In a servo gearbox, a fixed pin carries two gears one above the other. This part anchors the pin's foot in an aluminium deck. Depths and heights count from the deck's upper face.

- Deck: 3.5 mm thick, with a 4 mm H7 hole.
- Pin: hardened, 2 mm m6. It must stay fixed and upright.
- At motor stall the upper gear pushes the pin sideways with about 300 N, 3.3 mm above the deck. The pin's top is supported too.
- The lower gear's end face, 3.1 mm across, runs at height 0.2 and needs a thrust face there.
- A motor lies partly under the hole, at depth 3.5.
- Greased; 3,000 a year.

A bare 2 mm pin would press hard on the edge of the aluminium hole. A sleeve 4 mm across doubles the width that carries the load and so halves the pressure. It has to be stiff and strong itself, so I turn it from quenched and tempered 42CrMo4.

It uses almost the whole deck: 3.4 mm long, which leaves 0.1 mm above the motor. The outside is 4.02 mm for a press fit. The bore is reamed to 2.00 mm, so the pin goes in first, and pressing the bush into the deck closes it onto the pin. No screw or adhesive is needed.

The flange is 5 mm across and 0.2 mm thick. It stops the bush at the right depth and gives the gear a steel face to run on. A 0.3 mm chamfer leads the bush into its hole, and another leads the pin into the bore.

The model, in build123d:

```python
"""Deck bush, drawn upside down: z = 0 is the deck's upper face, and +z points down into the deck."""

from build123d import *

LEAD_IN = 0.3
PIN_D = 2
BUSH_D = 4
FLANGE_D = 5
FLANGE_T = 0.2
PRESS = 0.02
DECK_BUSH_L = 3.4  # steel foot of the pin, through almost the whole deck
UP = (Align.CENTER, Align.CENTER, Align.MIN)
DOWN = (Align.CENTER, Align.CENTER, Align.MAX)


def edges_at(part, z):
    return part.edges().filter_by(lambda e: abs(e.bounding_box().min.Z - z) < 1e-4 and e.bounding_box().size.Z < 1e-4)


def circles_at(part, z, d):
    return edges_at(part, z).filter_by(GeomType.CIRCLE).filter_by(lambda e: abs(2 * e.radius - d) < 1e-4)


length = DECK_BUSH_L
bore = PIN_D

with BuildPart() as bush:
    Cylinder(FLANGE_D / 2, FLANGE_T, align=DOWN)
    Cylinder((BUSH_D + PRESS) / 2, length, align=UP)
    Hole(bore / 2)
    chamfer(circles_at(bush, length, BUSH_D + PRESS) + circles_at(bush, -FLANGE_T, bore), LEAD_IN)

result = bush.part
```
